Each rotor of a 100 g indoor quadcopter needs a bumper that keeps flat walls off its blades. It covers 60° to each side of the arm's outward direction; its three fellows cover the rest.

Datum: the motor's axis and the ground, mm. The blades sweep 65 diameter between z 35 and 39.3. Stay within 45 of the axis.

It mounts on the motor's sleeve: 10.8 diameter at z 9.1, narrowing 0.6° per side up to z 22.3, with four keys 1.3 wide reaching radius 6.3: outward, inward in line with the web, and to both sides. The arm runs inward from the sleeve as an upright web, 1.75 thick at most, on a flange from z 7.6 to 9.1. Beside the web the flange has two slots, 5.9 to 9.95 inward and 1.05 to 2.95 off centre.

Teachers change it by hand, from above, once the propeller is pulled off its shaft. The craft may meet a wall at 1.5 m/s. Make 12,000 a year, light ones: lift is short.

Lift is short, so the guard is only an arc: a rail 2.2 × 3.7 mm in section on three spokes that sweep up below the blades. Its outer face at radius 45 stands 12.5 mm outside the tips. PC-ABS is tough and does not soften in damp air, and 12,000 a year justify a mould. It parts along the spokes, and the lower steel rises through the two windows.

A 13 mm collar grips the sleeve's taper with 0.08 mm of press, and grooves over the keys stop it turning. The collar has to be open for the arm's web and could spread there. So a peg beside each side of the web stands in the flange's slot, and a ramped clip hooks below. Two wings give fingers a hold.

The weak spot is the spokes, and a hit at 1.5 m/s sets their size and the rail's radius. With the rail's outer face at radius 39, stopping 0.11 J within the 4.2 mm inner gap would take 27 N on average. A spoke of 2.9 × 2.5 mm, bent to a 30.6 mm radius, yields 1 mm under 0.4 N alone; three tied by the rail take 2.3 N per mm at best. So some 10 N would close that gap after only 0.02 J, and from about 0.65 m/s the rail would bend into the blades, wherever it is hit. The rail therefore stands as far out as it may, which opens the inner gap to 10.2 mm, and the spokes are 3.2 mm wide and 5 mm deep at the collar, tapering up to the rail. Even one alone takes some 2.4 N per mm and stops 0.11 J within √(2 × 0.11 / 2400) m = 9.6 mm; the rail brings in the others, and between spokes two share the hit. This costs about 1.2 g more per guard than the slender form.

The part in build123d (millimetres):

```python
"""Guard."""

import functools
from math import hypot, radians, tan
from build123d import *

DRAFT, RIB_DRAFT, SHUT_OFF = 1, 0.6, 3
KEEL_Z = 7.6
DECK_Z = 9.1
SLEEVE_D = 10.8
KEY_W, KEY_R = 1.3, 6.3
COLLAR_D, COLLAR_Z, COLLAR_PRESS = 13, 16.5, 0.08
LUG_R, KEY_PLAY, WING_R, WING_T, WING_ANGLE = 7.6, 0.1, 9, 1.2, 135
EAR_GAP = 2.3
EAR_T = 1.6
EAR_PEG = (5.95, 7.6)
CLIP_REACH, CLIP_T, CLIP_ROOT_Z, CLIP_BARB, CLIP_RAMP, CLIP_TIP_Z = 9.9, 1.15, 12.8, 0.55, 0.35, 5.6  # a clip of its own hooks under the flange
BOWL_FLAT_R, BOWL_Z, SPOKE_T = 13.8, 11.75, 5  # the spokes leave the collar level and this deep, then taper up to the rail: one alone stops a hit at 1.5 m/s
RAIL_IN, RAIL_OUT, RAIL_Z, RAIL_TOP = 42.8, 45, 34.5, 38.2
SPOKE_W, SPOKE_ANGLE, SPOKE_OFFSET = 3.2, 60, 1.3
RAIL_END_R, WINDOW_END_R, WINDOW_MID_R, KNEE_R, GUARD_EDGE_R = 6, 4.5, 1.8, 15, 0.5
ON_FLOOR = (Align.CENTER, Align.CENTER, Align.MIN)


def lean(height, angle=DRAFT):
    return height * tan(radians(angle))


def profile(points, plane=Plane.XZ):
    """A closed outline, ready to revolve or extrude."""
    with BuildSketch(plane) as outline:
        with BuildLine():
            Polyline(*points, close=True)
        make_face()
    return outline.sketch


def turned(points):
    """A solid of revolution about z, from its (radius, z) outline."""
    with BuildPart() as solid:
        revolve(profile(points), Axis.Z)
    return solid.part


def pin(z0, z1, d, angle=RIB_DRAFT):
    """A drafted round post or hole: d across at z1, growing toward z0."""
    return turned([(0, z0), (d / 2 + lean(abs(z1 - z0), angle), z0), (d / 2, z1), (0, z1)])


def drafted(plan, height, angle):
    """A plan raised (or sunk) by a height, its sides leaning in."""
    with BuildPart() as prism:
        extrude(plan, amount=height, dir=(0, 0, 1))
        draft([face for face in prism.faces() if abs(face.normal_at().Z) < 0.5], Plane(plan.face().center(), z_dir=(0, 0, height)), angle)
    return prism.part


def block(width, length, z0, z1, radius=0, angle=DRAFT):
    """A drafted rib or pocket: width x length at z0, narrowing toward z1."""
    with BuildSketch(Plane.XY.offset(z0)) as plan:
        RectangleRounded(width, length, radius) if radius else Rectangle(width, length)
    return drafted(plan.sketch, z1 - z0, angle)


def creases(solid):
    """The edges where two faces meet at a corner."""
    normals = {}
    for face in solid.faces():
        for edge in face.edges():
            normals.setdefault(edge, []).append(face.normal_at(edge @ 0.5))
    return [edge for edge, pair in normals.items() if pair[0].dot(pair[-1]) < 0.8]


@functools.cache
def bowl_body(way, shift=0):
    """All that lies within the guard's outer (way 1) or inner (way -1) face, which shift moves into the wall."""
    low = BOWL_Z - way * (SPOKE_T / 2 - shift)
    rail = (RAIL_OUT if way > 0 else RAIL_IN) - way * shift
    knee = (rail - lean(RAIL_TOP - RAIL_Z, 3), RAIL_Z + way * 0.5)
    with BuildPart() as bowl:
        with BuildSketch(Plane.XZ) as section:
            with BuildLine():
                TangentArc((BOWL_FLAT_R, low), knee, tangent=(1, 0))
                Polyline(knee, (rail + lean(1, 3), RAIL_TOP + 1), (0, RAIL_TOP + 1), (0, low), (BOWL_FLAT_R, low))
            make_face()
            fillet(section.vertices().sort_by_distance(knee)[0], KNEE_R - way * shift)
        revolve(axis=Axis.Z)
    return bowl.part.rotate(Axis.Z, 180)


def beside_spoke(angle, across, way, top, radius, tilt):
    """All that lies to one side (way 1: left) of a spoke's face and under a height, with that corner rounded. The face leans by tilt for draft."""
    low, mid, far = DECK_Z - 2, (DECK_Z + RAIL_Z) / 2, way * 2 * RAIL_OUT
    corner = (across + lean(top - mid, tilt), top)
    with BuildPart() as side:
        with BuildSketch(Plane.YZ.rotated((0, 0, angle))) as outline:
            Polygon(*[(across - lean(mid - low, tilt), low), (far, low), (far, top), corner][::way], align=None)
            fillet(outline.vertices().sort_by_distance(corner)[0], radius)
        extrude(amount=RAIL_OUT + 5, both=True)
    return side.part


@functools.cache
def guard_windows(grow=0):
    """The two openings between the spokes, with round corners under the rail."""
    with BuildPart() as windows:
        add(beside_spoke(0, SPOKE_W / 2 - grow, 1, RAIL_Z + grow, WINDOW_MID_R + grow, RIB_DRAFT))
        add(beside_spoke(SPOKE_ANGLE, grow - SPOKE_OFFSET - SPOKE_W / 2, -1, RAIL_Z + grow, WINDOW_END_R + grow, -RIB_DRAFT), mode=Mode.INTERSECT)
        mirror(about=Plane.XZ)
    return windows.part


def guard_sector():
    """The slice of the bowl that the guard takes, rounded over at both ends of the rail."""
    half = beside_spoke(SPOKE_ANGLE, SPOKE_W / 2 - SPOKE_OFFSET, -1, RAIL_TOP, RAIL_END_R, -RIB_DRAFT)
    with BuildPart() as sector:
        add(half)
        mirror(half, about=Plane.XZ, mode=Mode.INTERSECT)
    return sector.part


def collar_room(grow=0):
    """The collar's taper bore with its lead-in, three grooves for the sleeve's keys, and the gap for the arm's web."""
    bore = (SLEEVE_D - COLLAR_PRESS) / 2 + grow
    with BuildPart() as room:
        add(turned([(0, DECK_Z), (bore + 0.3, DECK_Z), (bore - lean(0.6, RIB_DRAFT), DECK_Z + 0.6), (bore - lean(COLLAR_Z - DECK_Z, RIB_DRAFT), COLLAR_Z), (0, COLLAR_Z)]))
        with PolarLocations(0, 2, angular_range=180):
            add(block(2 * (KEY_R + KEY_PLAY + grow), KEY_W + 2 * (KEY_PLAY + grow), DECK_Z, COLLAR_Z, angle=RIB_DRAFT))
        with Locations((-CLIP_REACH, 0)):
            add(block(CLIP_REACH + 1.2, EAR_GAP + 2 * grow, DECK_Z, COLLAR_Z, angle=RIB_DRAFT))
    return room.part


def clip_slit():
    """The slit between an ear and its clip, seen from the side, from its mouth upward."""
    ear, clip = -EAR_PEG[1], CLIP_T - CLIP_REACH
    return [(clip, DECK_Z), (clip + lean(CLIP_ROOT_Z - DECK_Z, 2 * DRAFT), CLIP_ROOT_Z), (ear - lean(CLIP_ROOT_Z - DECK_Z, RIB_DRAFT), CLIP_ROOT_Z), (ear, DECK_Z)]


def guard_ear():
    """One ear beside the web, with its peg and clip. The barb's catch is a ramp, so the guard pulls straight off with some 20 N."""
    (near, far), back, crest, peg = EAR_PEG, -CLIP_REACH, -CLIP_REACH - CLIP_BARB, KEEL_Z + 0.1
    side = [(-SLEEVE_D / 2 + 1, DECK_Z), (-SLEEVE_D / 2 + 1, COLLAR_Z), (back + lean(COLLAR_Z - KEEL_Z, RIB_DRAFT), COLLAR_Z), (back, KEEL_Z),
            (crest, KEEL_Z - CLIP_RAMP), (crest + 0.05, KEEL_Z - CLIP_RAMP - 0.3), (back + 0.3, CLIP_TIP_Z), (back + CLIP_T - 0.1, CLIP_TIP_Z), *clip_slit(),
            (0.05 - far, peg), (-near - 0.3, peg), (-near, peg + 0.4), (-near, DECK_Z)]
    inner, outer = EAR_GAP / 2, EAR_GAP / 2 + EAR_T
    end = [(inner + 0.2, CLIP_TIP_Z), (outer - 0.4, CLIP_TIP_Z), (outer - 0.25, peg), (outer - 0.02, peg + 0.4), (outer, DECK_Z), (outer - lean(COLLAR_Z - DECK_Z, SHUT_OFF), COLLAR_Z),
           (inner - lean(COLLAR_Z - DECK_Z, RIB_DRAFT), COLLAR_Z), (inner, DECK_Z)]
    with BuildPart() as ear:
        extrude(profile(side), amount=COLLAR_D, both=True)
        extrude(profile(end, Plane.YZ), amount=2 * CLIP_REACH, both=True, mode=Mode.INTERSECT)
    return ear.part


@functools.cache
def make_guard():
    with BuildPart() as guard:
        add(bowl_body(1))
        add(bowl_body(-1), mode=Mode.SUBTRACT)
        add(guard_sector(), mode=Mode.INTERSECT)
        add(guard_windows(), mode=Mode.SUBTRACT)
        Cylinder(COLLAR_D / 2 - 0.5, RAIL_Z, align=ON_FLOOR, mode=Mode.SUBTRACT)
        fillet([edge for edge in creases(guard.part) if hypot((edge @ 0.5).X, (edge @ 0.5).Y) > COLLAR_D / 2 - 0.4], GUARD_EDGE_R)

        # collar, with lugs over the grooves, two wings to pull it by, and two ears beside the web
        add(pin(DECK_Z, COLLAR_Z, COLLAR_D))
        with PolarLocations(LUG_R - 1.5, 3, start_angle=-90, angular_range=270):
            add(block(3, KEY_W + 2.7, DECK_Z, COLLAR_Z, 0.8))
        with Locations(*[Rot(Z=way * WING_ANGLE) * Pos(WING_R - 2) for way in (1, -1)]):
            add(block(4, WING_T, DECK_Z, COLLAR_Z, 0.4))
        ear = guard_ear()
        add(ear)
        mirror(ear, about=Plane.XZ)
        add(collar_room(), mode=Mode.SUBTRACT)
    return guard.part


result = make_guard()
```
